A backrest post swings about its foot while a straight slider pushes it from behind. Two ears on the post's rear face join the two; this note covers the ear, 400 a year.

The slider is 30 mm square and carries an M10 cross bolt, with one ear on each side of it. The bolt's centre lies 24 mm behind the post's face. The slider's nose reaches 14 mm past the bolt, towards the post. Because the post swings and the slider does not, the bolt wanders 15 mm along the post between the two ends of the setting. It must never bind.

The user's back puts up to 800 N on the bolt, square to the post and shared by both ears. The seat hangs on the front of the post, so a user who sits without leaning back pulls the post forward, with up to about 500 N at the bolt. The mouth of the slider's guide is behind the ears, so they may reach no more than 42 mm from the post. Indoor gym use.

The wandering bolt decides the shape: a round hole would jam, so the ear has a slot along the post. It is 10.6 mm wide for the M10 bolt, with 20 mm between its end centres. That covers the 15 mm of movement and leaves about 2 mm at each end for welding errors.

The ear is a 6 mm laser-cut plate of S235, 50 mm along the post and 38 mm out from it, with 15 mm corner radii. When the user leans back, the bolt bears on the slot's edge nearest the post, where 18.7 mm of plate back it up. Behind the slot there remains a strip 8.7 mm deep, which holds the post whenever the loaded seat pulls it forward. Each ear then takes about 250 N. Even with 400 N in its middle, and taken as a simple beam 30 mm long, it bends at about 40 MPa.

The flat 50 mm edge is welded to the post, and the ear is powder-coated with it.

CAD program (FreeCAD, mm):

```python
"""Ear."""

import FreeCAD as App
import Part
from FreeCAD import Vector

PLATE = 6
EAR_OUT, EAR_W, EAR_R, EAR_SLOT, EAR_SLOT_W = 24, 50, 15, 20, 10.6

depth = EAR_OUT + EAR_R - 1
ear = Part.makeBox(EAR_W, depth, PLATE, Vector(-EAR_W / 2, 0, 0))

# round the two outer corners
corners = [
    e for e in ear.Edges
    if all(abs(v.Y - depth) < 1e-6 for v in e.Vertexes)
    and abs(e.Vertexes[0].Z - e.Vertexes[1].Z) > 1e-6
]
ear = ear.makeFillet(EAR_R, corners)

# slot through the plate
x, r = EAR_SLOT / 2, EAR_SLOT_W / 2
y0, y1 = EAR_OUT - r, EAR_OUT + r
outline = Part.Wire([
    Part.LineSegment(Vector(-x, y0, 0), Vector(x, y0, 0)).toShape(),
    Part.Arc(Vector(x, y0, 0), Vector(x + r, EAR_OUT, 0), Vector(x, y1, 0)).toShape(),
    Part.LineSegment(Vector(x, y1, 0), Vector(-x, y1, 0)).toShape(),
    Part.Arc(Vector(-x, y1, 0), Vector(-x - r, EAR_OUT, 0), Vector(-x, y0, 0)).toShape(),
])
slot = Part.Face(outline).extrude(Vector(0, 0, PLATE))
ear = ear.cut(slot)

result = ear
Part.show(result)
```
